- Two line sensors hang side by side under a small robot, each on a single M3 screw. This part must keep both from turning about their screws.
- Sensor boards: 10 mm wide, 1.6 mm thick, 35 mm long. They reach 28 mm ahead of the screw and 7 mm behind it. A row of three upright pins, 5.5 mm behind the screw, has its solder joints on the underside, which must stay free.
- Screws: 14 mm apart, entering from below into posts above the boards.
- Each sensor's eye hangs 7 mm below its board, from 21.6 mm ahead of the screw onward. It may swing sideways by 1 mm at most, 24.5 mm ahead of the screw.
- The floor is 12 mm below the boards' undersides; leave at least 5 mm free under the screw heads, which are 2.4 mm high.
- Loads: knocks and the pull of a plug. Indoors.
- One per robot, 200 a year.

One bar under both boards uses the two screws that are there already. Two screws keep the bar from turning, and its channels keep the boards from turning. It is printed in PETG, flat with its channels up, so it needs no supports.

The bar is 27.5 x 12 mm, with 2 mm under the boards. Each channel is as deep as a board is thick, 1.6 mm, and has 0.15 mm of play a side. Over 12 mm of length that lets a board turn by 0.3/12, or 1.4°, which moves the eye about 0.6 mm. The bar can also turn on its two screws, whose threads may be as thin as 2.87 mm. In the usual 3.4 mm holes it would turn by 0.53/14, or 2.2°, which adds 0.9 mm. Together that would be 1.5 mm, 0.5 mm more than the eye may swing, and 3.2 mm holes would still give 1.2 mm. The screw holes are therefore 3 mm, and are drilled to that size after printing. The screws still pass, though one with a locking patch has to be turned through, and the posts, 30 mm long and of nylon, bend the little that such close holes ask. The bar then turns by 0.13/14, or 0.5°, and the eye swings by 0.61 + 0.23 = 0.84 mm. The channels widen by 0.3 mm a side at the top, so the boards find their way in.

The front edge lies 8 mm ahead of the screws, well short of the eyes. The rear edge lies 4 mm behind them, 1.5 mm short of the pins' middles, which clears solder joints some 2 mm wide. Bar and screw heads together hang 4.4 mm below the boards and leave over 7 mm to the floor.

The part in CadQuery (millimetres):

```python
"""Sensor keeper."""

import cadquery as cq

KEEPER_HOLE_D = 3  # close on the M3 screws, so that the bar hardly turns; drilled to size after printing
PCB_T = 1.6
SENSOR_X = 7
SENSOR_W = 10
KEEPER_L, KEEPER_T, KEEPER_CHEEK, KEEPER_PLAY = 12, 2, 1.6, 0.15


def make_sensor_keeper():
    """A bar under both line sensors. Their two screws hold it, and its two channels keep the boards from turning; the channels' floor is z = 0."""
    half = SENSOR_W / 2 + KEEPER_PLAY
    keeper = (
        cq.Workplane("XY", origin=(0, 4 - KEEPER_L / 2, -KEEPER_T))
        .rect(2 * (SENSOR_X + half + KEEPER_CHEEK), KEEPER_L)
        .extrude(KEEPER_T + PCB_T)
        .edges("|Z")
        .fillet(0.5)
        .faces("<Z")
        .workplane(origin=(0, 0, 0))
        .rarray(2 * SENSOR_X, 1, 2, 1)
        .hole(KEEPER_HOLE_D)
    )
    # channels with a lead-in
    channel = (
        cq.Workplane("XZ")
        .polyline([(-half, 0), (half, 0), (half, PCB_T - 0.4), (half + 0.3, PCB_T), (-half - 0.3, PCB_T), (-half, PCB_T - 0.4)])
        .close()
        .extrude(KEEPER_L, both=True)
    )
    for x in (-SENSOR_X, SENSOR_X):
        keeper = keeper.cut(channel.translate((x, 0, 0)))
    return keeper


result = make_sensor_keeper()
```
